A 2.6 kg drone lands on four feet, two on each side and only 94 mm apart fore and aft. A runner through each pair stops it tipping on its nose or tail. Datum: the runner's middle.

- Each foot is 8 mm thick, centred 47 mm from the datum, with a bore of 8.05 mm.
- A 2 mm spring pin passes horizontally through each foot and the runner.
- The runner must reach at least 300 mm overall.
- In a 3 g landing on uneven ground, one tip may take 20 N upward.
- Low mass is welcome.
- It meets stone, grass and wet soil.
- 40 a year, and cheap to replace.

The feet ask for something 8 mm round, and low mass for something hollow, so I take stock 8 x 1 mm tube. In 6061-T6 it resists wet soil and weighs about 20 g. Making it takes two saw cuts and two drilled holes, so a bent one is cheap to replace.

I make it 330 mm long. Each end then stands 114 mm beyond the face of its foot. With 20 N at the tip, the bending stress there is 20 x 114/34.4 = 66 MPa, well below the yield of the alloy.

The 2 mm pin holes lie 47 mm either side of the middle and run horizontally. An upward load stresses the top and bottom of the tube most and its sides hardly at all, so the holes cost little strength. The tube stays straight and slides through both feet from one end.

The part in CadQuery (millimetres):

```python
"""Skid."""

import cadquery as cq

PIN_D = 2  # spring pins
LEG_Y = (-47, 47)
SKID_D = 8
SKID_WALL = 1
SKID_L = 330
SKID_Y = sum(LEG_Y) / 2

skid = (
    cq.Workplane("XZ")
    .circle(SKID_D / 2)
    .circle(SKID_D / 2 - SKID_WALL)
    .extrude(SKID_L / 2, both=True)
)
pins = (
    cq.Workplane("YZ")
    .pushPoints([(y - SKID_Y, 0) for y in LEG_Y])
    .circle(PIN_D / 2)
    .extrude(SKID_D, both=True)
)

result = skid.cut(pins)
```
